The last turning part of a robot's wrist is the one that customers bolt their tools to. Its outer face follows ISO 9409-1-40-4-M6: a 50 mm register, a 25 mm recess, four M6 on a 40 mm circle and a 6 mm pin hole. Opposite the pin hole, the rim has a calibration hole, 4 mm wide and 5 mm deep, which lines up with one in the housing when the axis is at zero.

Measured from the wrist's centre, that face lies at 65. Two angular contact bearings, 15 x 28 x 7, start at 23 and 41, with a spacer between them, and a seal for a 20 mm shaft stands from 49.5 to 53.5. The housing ends at 54.

A small bevel gear drives the part from inside. It has a 9 mm bore from 9.5 to 22.7, and across its back a slot 10 mm wide, down to 19.3. A shim, about 0.3 mm thick, fills the gap between gear and bearing and sets the gear's mesh. A screw must clamp gear, shim, bearings and spacer together.

The tool's load is 180 N, 165 mm from the centre, with 10 N m of torque. Coolant reaches the face. 1,500 a year.

Flange and shaft are one piece, because a joint between them would need room that the wrist doesn't have. It is turned from 42CrMo4.

The shaft is 15 mm thick through both bearings. At the front one the tool's load bends it with 180 × 120.5 = 21.7 N m, or 66 MPa. It then steps up to 20 mm, which gives the bearing its shoulder at 48 and the seal its track. On the edge that enters the seal, a 0.5 mm chamfer at 45° would start at 19 mm, about the lip's free size, and could cut the lip. This edge therefore has a smooth 30° lead-in from 17.7 to 20 mm, 2 mm long. It ends at 50, about 0.5 mm before the lip's track, and the bearing keeps a shoulder 17.7 mm across.

At the inner end a 9 mm seat takes the gear as a press fit. Two flats, 9.96 mm apart, enter the gear's slot and back up the fit. An M4 thread in the end draws gear, shim, rings and spacer against the shoulder.

The flange is 7 mm thick, so an M6 screw gets seven turns. The step behind it is 32 mm across, which lets the threads run right through. It starts 1 mm clear of the housing. The seats are ground and the part is blackened.

The model, in OpenSCAD:

```openscad
// Tool flange.

$fn = 96;
eps = 0.01;

FLANGE_OUT = 65;
DRILL_POINT = 118;
LEAD = 0.5;
SLIP = 0.04;

// calibration holes, one on each side of each joint: at the axis's zero, pins in them lie in one plane with it
DATUM_D = 4;
DATUM_DEPTH = 5;

FLANGE_BEARING_BORE = 15;
FLANGE_BEARING_WIDTH = 7;
FLANGE_SEAL_BORE = 20;
FLANGE_BEARINGS_AT = [23, 41];
TILT_NOSE = 54;
MITRE_BORE = 9;
MITRE_FACE = 9.5;

// a mitre gear's rim is too thin for a keyway: a slot across its hub takes two flats of the shaft
TANG_WIDTH = 10;
TANG_START = 19.7;

// ISO 9409-1-40-4-M6
TOOL_BOLT_CIRCLE = 40;
TOOL_BOLT_D = 6;
TOOL_PIN = [-20, 0];
TOOL_PIN_D = 6;
FLANGE_BACK = 58;
FLANGE_D = 50;
SHOULDER_D = 32;
RECESS_D = 25;
RECESS_DEPTH = 6;

STUB_START = MITRE_FACE + 0.5;
INNER_TAP_D = 4;
INNER_TAP_PITCH = 0.7;
INNER_TAP_DEPTH = 8;

// The ground seat of a hub that is pressed on cold: the fit carries the peak torque, and two flats back it.
mitre_r = 1.0018 * MITRE_BORE / 2;
// The seat of a ball bearing, in the middle of ISO 286 k5.
bearing_r = (FLANGE_BEARING_BORE + 0.005) / 2;
bearing_end = FLANGE_BEARINGS_AT[1] + FLANGE_BEARING_WIDTH;
// The 30 degree ramp of DIN 3760 on the seal's land.
seal_r = FLANGE_SEAL_BORE / 2;
seal_end = TILT_NOSE + 1;
ramp = 1.15;  // 2 long, so that it ends before the track of this narrow seal's lip

// The turned body, with a lead-in chamfer on every edge that stands out.
module turned() {
    rotate_extrude()
        polygon([
            [0, STUB_START],
            [mitre_r - LEAD, STUB_START],
            [mitre_r, STUB_START + LEAD],
            [mitre_r, TANG_START],
            [bearing_r - LEAD, TANG_START],
            [bearing_r, TANG_START + LEAD],
            [bearing_r, bearing_end],
            [seal_r - ramp, bearing_end],
            [seal_r, bearing_end + 1.75 * ramp],
            [seal_r, seal_end],
            [SHOULDER_D / 2 - LEAD, seal_end],
            [SHOULDER_D / 2, seal_end + LEAD],
            [SHOULDER_D / 2, FLANGE_BACK],
            [FLANGE_D / 2 - LEAD, FLANGE_BACK],
            [FLANGE_D / 2, FLANGE_BACK + LEAD],
            [FLANGE_D / 2, FLANGE_OUT - LEAD],
            [FLANGE_D / 2 - LEAD, FLANGE_OUT],
            [RECESS_D / 2 + LEAD, FLANGE_OUT],
            [RECESS_D / 2, FLANGE_OUT - LEAD],
            [RECESS_D / 2, FLANGE_OUT - RECESS_DEPTH],
            [0, FLANGE_OUT - RECESS_DEPTH]
        ]);
}

// A blind hole down from z = 0; the drill before the tap or reamer goes deeper by more.
module blind_hole(d, depth, drill, more = 0) {
    bottom = -depth - more;
    rotate_extrude()
        polygon(concat(
            [[0, eps], [d / 2, eps], [d / 2, -depth]],
            more > 0 ? [[drill / 2, -depth]] : [],
            [[drill / 2, bottom],
             [0, bottom - drill / 2 / tan(DRILL_POINT / 2)]]
        ));
}

module flange_hole(d) {
    translate([0, 0, FLANGE_BACK - eps])
        cylinder(d = d, h = FLANGE_OUT - FLANGE_BACK + 2 * eps);
}

module tang_cuts() {
    flat = (TANG_WIDTH - SLIP) / 2;
    for (side = [0, 180])
        rotate([0, 0, side])
            translate([flat, -14, TANG_START - 1])
                cube([19 - flat, 28, FLANGE_BEARINGS_AT[0] - TANG_START + 1]);
}

difference() {
    turned();

    for (k = [0 : 3])
        rotate([0, 0, 45 + 90 * k])
            translate([TOOL_BOLT_CIRCLE / 2, 0, 0])
                flange_hole(TOOL_BOLT_D);
    translate(TOOL_PIN)
        flange_hole(TOOL_PIN_D);

    tang_cuts();

    translate([0, 0, STUB_START])
        rotate([180, 0, 0])
            blind_hole(INNER_TAP_D, INNER_TAP_DEPTH, INNER_TAP_D - INNER_TAP_PITCH, 3 * INNER_TAP_PITCH);

    // A calibration hole that points at its axis.
    translate([FLANGE_D / 2, 0, (FLANGE_BACK + FLANGE_OUT) / 2])
        rotate([0, 90, 0])
            blind_hole(DATUM_D, DATUM_DEPTH, DATUM_D - 0.15);
}
```
